An underwater vehicle's thruster needs a duct that guides the water and carries the whole unit. Distances run aft from the inlet plane; angles run anticlockwise from the bracket, seen from ahead.

- Propeller: 82 mm across, blades centred 42 mm aft.
- Bracket: flat, 53 mm from the axis, with four M4 clearance holes 20 mm apart across and at 28 and 43 mm aft.
- Inlet rim: 102 mm outside. It meets the duct at 6 mm, and its 92 mm spigot ends at 19.5 mm.
- Motor arms: three radial M3 threads at 13 mm aft, at 0°, 180° and 270°.
- Cable grommet: 10 mm neck, centred 11 mm aft at 90°. The rim closes over it.
- Thrust: 50 N ahead, 40 N astern.
- Sea water, -5 to 40 °C.
- 120 a year, without a mould.

Without a mould, the round form suggests turning. I turn the duct from ABS tube, which doesn't corrode, and leave a band on the outside. Milling removes the band except for a 32 by 28 mm foot, so foot and duct are one piece.

The 84 mm bore leaves 1 mm round the blade tips. The outside curves from 102 mm down to 89 mm at the outlet, where the wall is 2 mm.

Thrust of 50 N acts 53 mm from the bracket. Over screw rows 15 mm apart, that gives 177 N per row, or 88 N per screw. The foot has four blind holes for M4 inserts, 9 mm deep, which leave at least 2.6 mm to the bore. Fillets of 6 mm blend its sides into the duct.

A 92.3 mm seat takes the rim's spigot. The three M3 holes are countersunk, so their heads stay out of the flow. The grommet's notch is open toward the inlet: the cable is laid in sideways, then shut in by the rim.

The part in CadQuery (millimetres):

```python
"""Duct. The inlet plane is z = 0 and z points ahead, so distances aft are negative; x points to the bracket."""

import cadquery as cq

CLEARANCE = {2: 2.4, 2.5: 2.9, 3: 3.4, 4: 4.5, 5: 5.5, 6: 6.6, 8: 9}
INSERT = {4: (5, 8), 6: (7, 12)}  # across, long
SINK_D = 6.72  # ISO 10642 M3
SIDES = (1, -1)
DUCT_D, DUCT_BORE, DUCT_L, DUCT_EXIT_D = 102, 84, 77, 89
RIM_L = 6
RIM_SPIGOT_D = 92
BASE_L = 20
ARM_SCREW_Z = -13
ARM_SCREW_R = 50.6
PAD_X, PAD_BOLTS, PAD_BOLT_Y, PAD_W, PAD_ENDS, PAD_BLEND = 53, (-28, -43), 10, 32, (-21.5, -49.5), 6  # the foot has four M4 inserts in blind holes
GROMMET_D = 10
GROMMET_NECK_L = 8.5
LEAD_Z = -RIM_L - GROMMET_D / 2


def nozzle():
    r, inner, seat = DUCT_D / 2, DUCT_BORE / 2, RIM_SPIGOT_D / 2 + 0.15
    return (
        cq.Workplane("XZ")
        .moveTo(DUCT_EXIT_D / 2, -DUCT_L)
        .lineTo(inner + 0.5, -DUCT_L)
        .lineTo(inner, -60)
        .lineTo(inner, -BASE_L)
        .lineTo(seat, -BASE_L)
        .lineTo(seat, -RIM_L)
        .lineTo(r, -RIM_L)
        .lineTo(r, -BASE_L)
        .tangentArcPoint((DUCT_EXIT_D / 2, -DUCT_L), relative=False)
        .close()
        .revolve(360, (0, 0, 0), (0, 1, 0))
    )


def countersink(depth):
    """A hole along x for a countersunk M3 screw whose head ends at the arm screw radius."""
    hole_r, sink_r = CLEARANCE[3] / 2, SINK_D / 2
    return (
        cq.Workplane("XY")
        .polyline([
            (ARM_SCREW_R - depth, 0),
            (ARM_SCREW_R - depth, hole_r),
            (ARM_SCREW_R - sink_r + hole_r, hole_r),
            (ARM_SCREW_R + 1, sink_r + 1),
            (ARM_SCREW_R + 1, 0),
        ])
        .close()
        .revolve(360, (0, 0, 0), (1, 0, 0))
        .translate((0, 0, ARM_SCREW_Z))
    )


def grommet_notch():
    """A round-ended notch through the wall for the cable's grommet, open toward the inlet."""
    return (
        cq.Workplane("XZ", origin=(0, DUCT_D / 2 + 1, 0))
        .center(0, LEAD_Z + BASE_L / 2)
        .slot2D(BASE_L + GROMMET_D, GROMMET_D, 90)
        .extrude(2 * GROMMET_NECK_L)
    )


pad = (
    cq.Workplane("XY")
    .box(PAD_X, PAD_W, PAD_ENDS[0] - PAD_ENDS[1], centered=False)
    .translate((0, -PAD_W / 2, PAD_ENDS[1]))
    .cut(cq.Workplane("XY").circle(DUCT_BORE / 2 + 1).extrude(-DUCT_L))
)

duct = (
    pad.union(nozzle())
    .edges()
    .filter(lambda e: abs(abs(e.Center().y) - PAD_W / 2) < 0.01 and e.geomType() != "LINE")
    .fillet(PAD_BLEND)
)

inserts = (
    cq.Workplane("YZ", origin=(PAD_X, 0, 0))
    .pushPoints([(s * PAD_BOLT_Y, z) for s in SIDES for z in PAD_BOLTS])
    .circle(INSERT[4][0] / 2)
    .extrude(-(INSERT[4][1] + 1))
)
duct = duct.cut(inserts)

for angle in (0, 180, -90):
    duct = duct.cut(countersink(6).rotate((0, 0, 0), (0, 0, 1), angle))

result = duct.cut(grommet_notch())
```
